- Purpose: the cross beam of a steered front axle.
- Origin at its centre; x across the vehicle, y to the rear, z up.
- Fork plates for the kingpins are welded on at z = 40 and z = -40. The pins stand at x = ±220.
- The turning knuckles need the beam inside x = ±173, including 6 mm end plates.
- A steering gear is bolted to the rear face, y = 20, by four M8 bolts put in from the front, at x = ±20 and z = -23.7 and 2.3.
- A tow eye is welded under the middle.
- Each wheel pushes up with 1,962 N at x = ±292; the springs bear at x = ±130. Kerbs triple this.
- Wet and gritty.
- 300 a year.

The forks stand 80 mm apart, so the beam is a tube of that depth: 40 × 80 × 4. It is cut to 334 mm, which leaves room for an end plate at each end inside the knuckles' limit.

Between the springs the moment is constant: 1,962 × 162 = 318 N m, or 953 over kerbs. The weakest section is at x = 20, where the bolt holes pierce both upright walls. There the stress is about 70 MPa over kerbs. S355 leaves a wide margin for towing and for the heat of the fork welds.

The four holes go right through and measure 14 mm, not the 9 that an M8 bolt needs. That leaves room for welded sleeves, so that tightening the bolts doesn't squeeze the hollow tube.

The model, in CadQuery:

```python
"""Front beam."""

import cadquery as cq

KINGPIN_X = 220
BEAM, BEAM_WALL, BEAM_R, BEAM_CAP, BEAM_CLEAR, SLEEVE_D = (40, 80), 4, 6, 6, 47, 14
BEAM_END = KINGPIN_X - BEAM_CLEAR - BEAM_CAP
ARM_T = 10
END_PLAY = 0.3
KNUCKLE_BOTTOM = ARM_T + END_PLAY - BEAM[1] / 2
HOUSING_BOLTS = [(x, z) for x in (-20, 20) for z in (6, 32)]


def box_section(size, wall, r, length):
    outer = cq.Workplane("XY").box(length, *size).edges("|X").fillet(r)
    inner = (
        cq.Workplane("XY")
        .box(length, size[0] - 2 * wall, size[1] - 2 * wall)
        .edges("|X")
        .fillet(r - wall)
    )
    return outer.cut(inner)


sleeve_holes = (
    cq.Workplane("XZ")
    .pushPoints([(x, z + KNUCKLE_BOTTOM) for x, z in HOUSING_BOLTS])
    .circle(SLEEVE_D / 2)
    .extrude(BEAM[0] / 2, both=True)
)

beam = box_section(BEAM, BEAM_WALL, BEAM_R, 2 * BEAM_END).cut(sleeve_holes)

result = beam
```
